The outer cover of a motor controller's case stands upright on the side of a desktop machine. Sizes are from its centre, x across and y up. It rests on four M3 posts at (±26, ±24). The case walls, 3 mm thick, end in tongues 12 mm wide that need to be held in line: on the two upright walls at (±40.5, ±15.5), on the two level ones at (±23, ±29.5). Two motor drivers at 1 A sit behind the area from x = -28 to -6, and shed their heat by air alone. Users should see the board's lights, and reach the board with one tool. The yearly number is 1,000.

Seeing the lights means clear sheet: 3 mm acrylic, laser-cut in one pass. Four M3 screws through 3.4 mm holes pull the lid onto the posts.

The walls have no screws of their own, so the lid locates them. Eight openings of 12.4 x 3.4 mm take the tongues, with 0.2 mm on each side. The lid is 90 x 67 mm with 6 mm corners, which leaves at least 2.3 mm of acrylic outside the openings.

Four vents over the drivers, each 28 x 3 mm and 6 mm apart, run upright, so warm air can rise along them and leave at the top. Together they open about 330 mm². Whether that keeps the drivers cool enough at 1 A is to be tested in a warm room.

CAD program (build123d, mm):

```python
"""Case lid."""

from build123d import *

CLEAR = {2: 2.2, 3: 3.4, 4: 4.5, 5: 5.5}
BRACKET_H = 67
BRACKET_R = 6
BOARD_HOLES = (52, 48)
LID_W = 90
CASE_T = 3
CASE_W = 84
CASE_H = 62
TENON_W, TENON_PLAY, SIDE_TENON, LONG_TENON = 12, 0.4, 15.5, 23
VENT_AT, VENT_PITCH, VENT_COUNT, VENT = -17, 6, 4, (28, 3)  # over the drivers
SIDES = (-1, 1)


def grid(x, y):
    """Four points, x and y to each side of the middle."""
    return [(i * x, j * y) for j in SIDES for i in SIDES]


BOARD_SCREWS = grid(BOARD_HOLES[0] / 2, BOARD_HOLES[1] / 2)


def case_panel(width):
    """The lid's outline, with mortises for the walls."""
    with BuildSketch() as panel:
        RectangleRounded(width, BRACKET_H, BRACKET_R)
        with GridLocations(CASE_W - CASE_T, 2 * SIDE_TENON, 2, 2):
            Rectangle(CASE_T + TENON_PLAY, TENON_W + TENON_PLAY, mode=Mode.SUBTRACT)
        with GridLocations(2 * LONG_TENON, CASE_H - CASE_T, 2, 2):
            Rectangle(TENON_W + TENON_PLAY, CASE_T + TENON_PLAY, mode=Mode.SUBTRACT)
    return panel.sketch


with BuildPart() as lid:
    with BuildSketch():
        add(case_panel(LID_W))
        with Locations(*BOARD_SCREWS):
            Circle(CLEAR[3] / 2, mode=Mode.SUBTRACT)
        with Locations((VENT_AT, 0)), GridLocations(VENT_PITCH, 0, VENT_COUNT, 1):
            SlotOverall(*VENT, rotation=90, mode=Mode.SUBTRACT)
    extrude(amount=CASE_T)

result = lid.part
```
